Four outrunner motors per drone, 4,000 a year, each need the ring that backs the rotor's magnets and carries their flux from pole to pole.

Datum: the magnets' lower face, z up the motor's axis. The 28 magnets form a ring 51.56 mm across outside, from z = 0 to 10. Each is about 4.7 mm wide, with a field near 1.1 T. Above them the rotor's bell has a spigot of the same diameter from z = 10 to 11, and from there up it is 54 mm across. Below, the fixed housing's rim stands at z = -2.5 and must not be touched.

The rotor turns at up to 5,500 rpm, and the magnets weigh 20 g together. It runs in the open, in rain.

Flux decides the section. Half a magnet's flux passes through the ring: 1.1 T x 2.35 mm x 10 mm. With a wall of 1.2 mm and a length of 13 mm the steel sees about 1.7 T, which mild steel still carries. Aluminium would not carry it at all. Strength hardly counts: at 5,500 rpm the magnets press outward with some 165 N in all, under 2 MPa of hoop stress.

The wall of 1.2 mm also brings the outside to 54 mm, flush with the bell. The ring runs from z = -2 to 11. Its top millimetre slips over the bell's spigot and centres it, and 0.5 mm stays free above the housing's rim.

It is turned, bored and parted from S235 tube in one chucking, so bore and outside run true to each other. A small chamfer at the foot of the bore leads the magnets in. The outside is painted against rust; the bore stays bare for the adhesive. The magnets leave its lowest 2 mm open to the rain, so this strip and the ring's lower face are painted once the magnets are glued in.

CAD program (CadQuery, mm):

```python
"""Flux ring. The magnets' lower face, the brief's datum, lies at z = 19.5 here."""

import cadquery as cq

STATOR_D = 47
AIR_GAP = 0.3
MAGNET_T = 2
BELL_D = 54
RING_ZS = (17.5, 30.5)
BELL_SEAM = 0.4
RING_BORE = STATOR_D + 2 * (AIR_GAP + MAGNET_T)

RING_PROFILE = [
    (RING_BORE / 2 + 0.3, RING_ZS[0]),
    (BELL_D / 2 - 0.3, RING_ZS[0]),
    (BELL_D / 2, RING_ZS[0] + 0.3),
    (BELL_D / 2, RING_ZS[1] - BELL_SEAM),
    (BELL_D / 2 - BELL_SEAM, RING_ZS[1]),
    (RING_BORE / 2, RING_ZS[1]),
    (RING_BORE / 2, RING_ZS[0] + 0.3),
]

result = cq.Workplane("XZ").polyline(RING_PROFILE).close().revolve(360, (0, 0, 0), (0, 1, 0))
```
